One threaded ring is to serve two places in an electric cylinder: it clamps a pair of screw bearings in a housing, and a ball nut in a piston. With six cylinders to a machine, that makes 720 a year.

- Both sockets: M32×1.5, 6.5 mm long, then a Ø32.2 undercut 4 mm long, then the seat. The clamped part begins 13 mm below the mouth, and the ring must end level with the mouth.
- Bearings: outside Ø28, inner rings Ø17, in a Ø28 seat. Ball nut: Ø30.
- A 16 mm screw turns inside.
- At the bearings, the ring carries a shaft seal 16 × 22 × 4 mm, concentric with them, and its tip enters an O-ring 28 × 2.5 mm lying in the undercut.
- Thrust: 4.1 kN peak.
- In the socket only the ring's outer face can be reached by a tool.

Concentricity decides how this ring is made. Nose, seal seat and thread are turned in one chucking from free-cutting steel bar, then the ring is parted off, so the seal runs true to the bearings.

The nose, Ø27.95 × 6 mm, enters the bearings' own seat and centres the ring there; a thread alone would leave it loose. Its tip has a slim lead-in, 0.5 mm over 1 mm of length, so that it doesn't cut the O-ring.

Above it come 7 mm of M32×1.5, 6 of them at full depth. At 4.1 kN the thread shears with about 10 MPa.

The seal is pressed into a Ø22 seat 7 mm deep, against a shoulder. The bore behind it is 19 mm, which clears the screw by 1.5 mm all round. Two 2.5 mm holes in the outer face, 3 mm deep on a 25 mm circle, take a pin spanner and stay 1.3 mm inside the thread's root.

The part in CadQuery (millimetres):

```python
"""Bearing ring. The same ring, without a seal, clamps the ball nut."""

import cadquery as cq

LEAD_IN = 0.5       # chamfer on bores, pilots and shaft ends
PILOT_PLAY = 0.05   # comes off each spigot
THRUST_OD = 28
RING_THREAD = 32
RING_H = 13
RING_NOSE = 6
RING_BORE = 19
RING_NOSE_D = THRUST_OD - PILOT_PLAY
RING_PIN_D, RING_PIN_CIRCLE, RING_PIN_DEPTH = 2.5, 25, 3
SEAL_OD = 22
SEAL_SEAT = 7
SEAL_SLOPE = 2
ROD_LEAD_IN = 1

result = (
    cq.Workplane("XZ")
    .polyline([
        (RING_NOSE_D / 2 - LEAD_IN, 0),
        (RING_NOSE_D / 2, SEAL_SLOPE * LEAD_IN),
        (RING_NOSE_D / 2, RING_NOSE),
        (RING_THREAD / 2 - ROD_LEAD_IN, RING_NOSE),
        (RING_THREAD / 2, RING_NOSE + ROD_LEAD_IN),
        (RING_THREAD / 2, RING_H),
        (RING_BORE / 2, RING_H),
        (RING_BORE / 2, SEAL_SEAT),
        (SEAL_OD / 2, SEAL_SEAT),  # H8, for a shaft seal 16 x 22 x 4
        (SEAL_OD / 2, LEAD_IN),
        (SEAL_OD / 2 + LEAD_IN, 0),
    ])
    .close()
    .revolve(360, (0, 0, 0), (0, 1, 0))
    .faces(">Z").workplane(origin=(0, 0, RING_H))
    .polarArray(RING_PIN_CIRCLE / 2, 0, 360, 2)  # for a pin spanner
    .hole(RING_PIN_D, RING_PIN_DEPTH)
)
```
